- Holds a propeller motor and its controller under the front of an aircraft's wing, and fairs them in.
- Datum: the wing's leading edge. The wing's flat belly lies 20 mm below it.
- Motor: its mounting face is 136 mm ahead, its axis 66 mm below. Behind the face it has a spigot, 62 mm in diameter and 14 mm long, with three radial M4 threads 7 mm back.
- Wing: two M6 screws come down through the belly, 35 and 94 mm aft, and reach 10 mm below it.
- Controller: 84 x 34 x 24 mm, with ear holes 96 mm apart; its fins need moving air.
- Cable: leaves the belly 22 mm aft, 13 mm to one side on port wings and to the other on starboard.
- Flaps: stowed, their nose lies 121 mm aft and their underside level with the belly; they swing aft and down.
- Thrust up to 210 N forward, torque up to 9 N m.
- Rain and salt air; 96 a year.

This is a hollow, curved body with a motor seat, a wing seat and a pocket, all facing different ways. Printed in PA12 powder it is one piece without tooling; an injection mould would need several slides for 96 parts a year.

The wall is 1.8 mm, with solid material only where loads enter and in the narrow tail. A 62.3 mm bore takes the motor's spigot, and three flat seats take its radial screws. Thrust acts 46 mm below the belly, so the two M6 screws, 59 mm apart, see about 210 x 46/59 = 164 N from it. They run into brass inserts in 16 mm pillars. The pod bears on the belly across its width, 21 mm to each side at the front screw and 12 mm at the rear one. The torque presses on one edge and pulls each screw with about 9000/(21 + 12) = 273 N more. The rear one so bears about 437 N, or 1.7 MPa round its 7 x 12 mm insert, which is little for PA12.

The controller sits in a pocket underneath and stands 7 to 11 mm proud, so that its fins meet the wash. Cable holes on both sides of the middle let the same pod serve either wing. Paint seals the surface. Without drains, rain that creeps in at the cable holes would gather ahead of the controller's seat and behind it, up to 28 mm deep. Two 6 mm holes through the underside on the middle line, 75 mm ahead of the datum and 112 mm aft, let it out.

CAD program (build123d, mm):

```python
"""Short pod."""

import math
from functools import cache
from typing import NamedTuple
from build123d import *

SIDES = (1, -1)  # port, starboard
FULLNESS = 0.1
WING_BELLY = -20
WING_BACK = 118
WING_TOP = [(0, 0), (3, 9), (12, 18.5), (35, 30), (70, 36), (114, 37), (184, 35.5), (264, 28.5)]
WING_CHIN = [(0, 0), (2.5, -8.5), (12, -16.5), (30, WING_BELLY)]
RIB_SCREWS = (35, 94)
DROP = (-13, 22, 8)
PRINT_WALL = 1.8
THRUST_Z, DISC_Y = -66, (-195, -227)  # every second disc stands ahead, so that the discs overlap
POD_R, POD_ESC_AT = 34, (-12, -83)
POD_DRAINS = 6, (-75, 112)  # bore, and places ahead of the controller's seat and behind it
POD_ROWS = [(-75, 34, -100, -31), (-30, 31, -99, -20), (5, 28, -97, 2), (50, 22, -95, 8), (95, 14, -91, 0), (135, 5, -86, -30)]  # Y, half width, bottom, top
ESCS = {"front": (84, 34, 24, 11), "rear": (130, 30, 30, 16)}
ESC_EAR = 12
STACK_Z = 10
BELL_T = 6
HUB_T = 14


class Motor(NamedTuple):
    outside: float
    stator: float
    stack: float
    stem: float
    bearing: tuple  # bore, outside, width, inner ring
    thread: int
    relief: tuple  # diameter, width
    washer: float  # under the inner nut
    ends: tuple  # of the shaft
    hub: tuple  # diameter, circle and size of its two screws
    slots: int
    poles: int

    stack_top = property(lambda self: STACK_Z + self.stack)
    stem_top = property(lambda self: self.stack_top + 5)
    bell_z = property(lambda self: self.stem_top + 3)
    hub_z = property(lambda self: self.bell_z + BELL_T)
    disc_z = property(lambda self: self.hub_z + HUB_T / 2)
    hub_top = property(lambda self: self.hub_z + HUB_T)
    seat = property(lambda self: self.bearing[1] / 2 - 0.005)  # M7
    collar = property(lambda self: math.floor(self.bearing[3] - 0.5))


MOTORS = {"front": Motor(72, 62, 28, 32, (10, 26, 8, 15.1), 8, (6.2, 2), 0, (-11, 78), (44, 28, 4), 24, 22),  # bearings 6000-2RS
          "rear": Motor(114, 102, 40, 42, (17, 35, 10, 22.8), 12, (9.5, 3), 2, (-18, 97), (60, 44, 5), 36, 42)}  # 6003-2RS; edgewise flight puts 45 N m, 95 MPa, on the shaft
SPIGOT_D = 62
SPIGOT_L = 14
DISC_Z = MOTORS["front"].disc_z
X, Y, Z = Vector(1, 0, 0), Vector(0, 1, 0), Vector(0, 0, 1)
CUT = Mode.SUBTRACT


def sin(degrees):
    return math.sin(math.radians(degrees))


def cos(degrees):
    return math.cos(math.radians(degrees))


def facing(at, direction):
    return Location(Plane(Vector(at), z_dir=Vector(direction)))


def rod(at, direction, d, length):
    return Solid.make_cylinder(d / 2, length, Plane(Vector(at), z_dir=Vector(direction)))


def block(x0, x1, y0, y1, z0, z1):
    return Solid.make_box(abs(x1 - x0), abs(y1 - y0), abs(z1 - z0), Plane((min(x0, x1), min(y0, y1), min(z0, z1))))


def arcs(points):
    """A chain of arcs through an odd number of points."""
    return [Edge.make_three_point_arc(*points[i:i + 3]) for i in range(0, len(points) - 2, 2)]


def closed(*runs):
    """The face inside runs of points: arcs within a run, straight lines from each run to the next."""
    runs = [[Vector(p) for p in run] for run in runs]
    edges = []
    for run, following in zip(runs, runs[1:] + runs[:1]):
        edges += arcs(run)
        if (run[-1] - following[0]).length > 1e-6:
            edges.append(Edge.make_line(run[-1], following[0]))
    face = Face(Wire(edges))
    return face if face.normal_at().Z > 0 else -face


def flank(table, inset=0.0, start=None):
    """Points along one side of a wing section from its nose, or from a point where it runs along start; set in by inset."""
    up = math.copysign(1, table[1][1])
    curve = Edge.make_spline(table, [start or (0, up), (Vector(table[-1]) - Vector(table[-2])).normalized()], scale=False).geom_adaptor()
    knots = [0]
    for a, b in zip(table, table[1:]):
        knots += [knots[-1] + math.dist(a, b) / 2, knots[-1] + math.dist(a, b)]
    return [Vector(curve.Value(k)) + Vector(curve.DN(k, 1)).normalized().cross(Z) * inset * up for k in knots]


def turned(points):
    """A body of revolution about Z, from radii and heights."""
    return Solid.revolve(Plane.XZ * polygon(*points), 360, Axis.Z)


def around(count, first=0):
    return [Rot(0, 0, first + 360 * i / count) for i in range(count)]


def oval(y, half, bottom, top, full=FULLNESS):
    """A pod's section across Y."""
    turn = [oval_point(half, bottom, top, 22.5 * i, full) for i in range(16)]
    return Wire([Edge.make_spline([(x, y, z) for x, z in turn], periodic=True, parameters=list(range(17)))])


def oval_point(half, bottom, top, angle, full=FULLNESS):
    s, c = sin(angle), cos(angle)
    return half * s * (1 + full * c * c), (top + bottom) / 2 - (top - bottom) / 2 * c * (1 + full * s * s)


def pod_body(rows, wall=0.0, full=FULLNESS):
    return Solid.make_loft([oval(y, half - wall, bottom + wall, top - wall, full) for y, half, bottom, top in rows])


def polygon(*points):
    return closed(*([p] for p in points))


def wing_section(inset=0.0, back=None):
    """All that lies under the top skin, as far aft as back."""
    top, chin = flank(WING_TOP, inset), flank(WING_CHIN, inset)
    section = closed(top, [(top[-1].X, WING_BELLY + inset)], chin[::-1])
    return section & polygon((-50, -50), (back, -50), (back, 50), (-50, 50)) if back else section


def esc_screws(kind):
    return [Vector(s * (ESCS[kind][0] + ESC_EAR) / 2, 0, 0) for s in SIDES]


def esc_seat(place):
    """The block that a controller sits in, and what is cut from it; Z points out of the pod."""
    length, width = ESCS["front"][:2]
    half = length / 2 + ESC_EAR + 0.5
    cuts = [block(-half, half, -width / 2 - 0.5, width / 2 + 0.5, 0, 40), block(-length / 2 + 4, length / 2 - 4, -12, 12, -20, 0)]
    cuts += [rod(at, -Z, 2.9, 12) for at in esc_screws("front")]
    return place * block(-half - 2, half + 2, -width / 2 - 2.5, width / 2 + 2.5, -13, 40), [place * cut for cut in cuts]


def belly_esc():
    return Location(Plane((0, *POD_ESC_AT), Y, -Z))


def front_motor_place(long):
    return Pos(0, DISC_Y[long] + DISC_Z, THRUST_Z) * Rot(90, 0, 0)


def spigot_screws():
    """In the motor's frame."""
    return [turn * facing((POD_R - 0.5, 0, -SPIGOT_L / 2), X) for turn in around(3, 90)]


def nacelle(long, rows, wall=0.0):
    face = DISC_Y[long] + DISC_Z
    front = [(face + (rows[0][0] - face) * i / 4, POD_R, THRUST_Z - POD_R, THRUST_Z + POD_R) for i in range(4)]
    body = pod_body(front + rows, wall, 0)
    return body.split(Plane((0, face + SPIGOT_L + 6, 0), z_dir=Y)) if wall else body


def motor_socket(long):
    motor = front_motor_place(long)
    cuts = [turned([(0, 1), (SPIGOT_D / 2 + 0.7, 1), (SPIGOT_D / 2 + 0.7, 0), (SPIGOT_D / 2 + 0.15, -0.6), (SPIGOT_D / 2 + 0.15, -SPIGOT_L - 1), (SPIGOT_D / 2 - 3, -SPIGOT_L - 4),
                    (SPIGOT_D / 2 - 3, -SPIGOT_L - 8), (0, -SPIGOT_L - 8)])]
    cuts += [screw * cut for screw in spigot_screws() for cut in (rod((0, 0, -5), Z, 4.5, 10), rod((0, 0, 0), Z, 8.5, 5))]
    return [motor * cut for cut in cuts]


def wing_room():
    """What a pod leaves free for the wing: it bears on the belly and clears the nose."""
    return Solid.extrude((Plane.YZ.offset(-60) * Pos(0, 0.3) * wing_section(-0.3)).face(), X * 120)


@cache
def make_pod(long):
    outside = nacelle(long, POD_ROWS)
    seat, pocket = esc_seat(belly_esc())
    solid = [seat, block(-50, 50, -6, 200, WING_BELLY - 3, 50), block(-50, 50, WING_BACK, 200, -120, 50), *(rod((0, y, WING_BELLY - 18), Z, 16, 20) for y in RIB_SCREWS)]
    with BuildPart() as pod:
        add(outside)
        add(nacelle(long, POD_ROWS, PRINT_WALL).cut(*solid), mode=CUT)
        add([rod((0, y, WING_BELLY + 5), -Z, 7, 19) for y in RIB_SCREWS], mode=CUT)  # M6 inserts
        add([wing_room(), *pocket, *motor_socket(long)], mode=CUT)
        add([rod((s * DROP[0], DROP[1], 0), -Z, DROP[2], 30) for s in SIDES], mode=CUT)
        add([rod((0, y, THRUST_Z), -Z, POD_DRAINS[0], 40) for y in POD_DRAINS[1]], mode=CUT)  # through the underside only
    return pod.part


result = make_pod(0)
```
